Base of a two-jaw clamp that hangs from a balanced arm. Every kilogram here is lifted each time.

Origin: the tool's axis. The clamp's centre is at y = -20, and the jaws close along y.

- Above: a steel flange, 136 across and 13 thick, with four 11 mm holes on a radius of 54, on the axes. It is a ring round a tube of 64 mm bore, and the heads of the drive block's screws stand inside.
- Below, from the clamp's centre: two guide rails, 20 wide and 260 long, at x = ±101, tapped M6 from above every 60 mm; a drive block with M8 threads at x = ±14; air tubes passing down at x = 59, y = ±103.
- On the edges, from the tool's axis: a sheet guard on each x side, with M6 screws at y = -37 and 57, and a small valve at -x with M4 screws 24 apart, at y = -104 and -80.

Payload 50 kg. Gripping bends the base with 126 N m. 60 a year.

Lifted weight points to aluminium. In 6061-T6 the plate weighs about 3.1 kg; steel would be 9.

Stress doesn't set the thickness: 126 N m on a section 250 × 18 makes about 10 MPa. Threads do. M10 screws from the flange get 17 mm of engagement in 18 mm of plate, and the edges have room for M6 and M4 threads.

At 250 × 264 it covers the rails' full length and leaves 14 mm outside them. Ten 6.6 holes let the rail screws in from above, and two 9 mm holes those of the drive block. Two slots of 36 × 16 pass the air tubes.

The rails must lie in one plane or the jaws bind, so the underside is faced after laser cutting. Holes and threads follow in a jig, because their spacing has to match the rails.

CAD program (CadQuery, mm):

```python
"""Clamp plate. Its underside is faced for the rails; the cylinders' tubes go down through two slots."""

from math import cos, radians, sin
import cadquery as cq

CLEAR = {4: 4.5, 5: 5.5, 6: 6.6, 8: 9, 10: 11, 12: 13.5, 14: 15.5, 16: 17.5}  # ISO 273
WRIST_BOLT_R = 54
WRIST_BOLTS = range(0, 360, 90)
CLAMP_Y, TOP_PLATE, TOP_PLATE_T = -20, (250, 264), 18
COMPACT_L = 99
COMPACT_PORT = 8.2
CENTRE_BLOCK = (80, 25)
CENTRE_SCREWS = (-14, 14)
GUIDE_X = 101
GUIDE_PITCH = 60
TUBE_SLOT, TUBE_SLOT_X = (36, 16), 59
SENSOR_AT = -92
SENSOR_STEP = 24
GUARD_SCREWS = (-17, 77)
GUARD_TAP = 12


def polar(r, angles):
    return [(r * cos(radians(a)), r * sin(radians(a))) for a in angles]


GUIDE_HOLES = [k * GUIDE_PITCH for k in range(-2, 3)]
GUIDE_SCREWS = [(x, y) for x in (-GUIDE_X, GUIDE_X) for y in GUIDE_HOLES]
SENSOR_HOLES, SENSOR_TAP = [SENSOR_AT + s * SENSOR_STEP / 2 for s in (-1, 1)], 12

top = cq.Workplane("XY", origin=(0, CLAMP_Y, TOP_PLATE_T))

plate = (
    cq.Workplane("XY", origin=(0, CLAMP_Y, 0))
    .rect(*TOP_PLATE)
    .extrude(TOP_PLATE_T)
    .edges("|Z")
    .fillet(6)
    .copyWorkplane(top)
    .pushPoints([(x, 0) for x in CENTRE_SCREWS])
    .hole(CLEAR[8])
    .copyWorkplane(top)
    .pushPoints(GUIDE_SCREWS)
    .hole(CLEAR[6])
    .copyWorkplane(top)
    .pushPoints([(TUBE_SLOT_X, s * (CENTRE_BLOCK[1] / 2 + COMPACT_L - COMPACT_PORT)) for s in (-1, 1)])
    .slot2D(*TUBE_SLOT)
    .cutBlind(-TOP_PLATE_T)
    .copyWorkplane(cq.Workplane("XY", origin=(0, 0, TOP_PLATE_T)))
    .pushPoints(polar(WRIST_BOLT_R, WRIST_BOLTS))
    .hole(10)
)

plate = plate.cut(
    cq.Workplane("YZ", origin=(-TOP_PLATE[0] / 2, 0, TOP_PLATE_T / 2))
    .pushPoints([(y, 0) for y in SENSOR_HOLES])
    .circle(2)
    .extrude(SENSOR_TAP)
)

# on the plate's edges
for s in (-1, 1):
    plate = plate.cut(
        cq.Workplane("YZ", origin=(s * TOP_PLATE[0] / 2, CLAMP_Y, TOP_PLATE_T / 2))
        .pushPoints([(y, 0) for y in GUARD_SCREWS])
        .circle(3)
        .extrude(-s * GUARD_TAP)
    )

result = plate
```
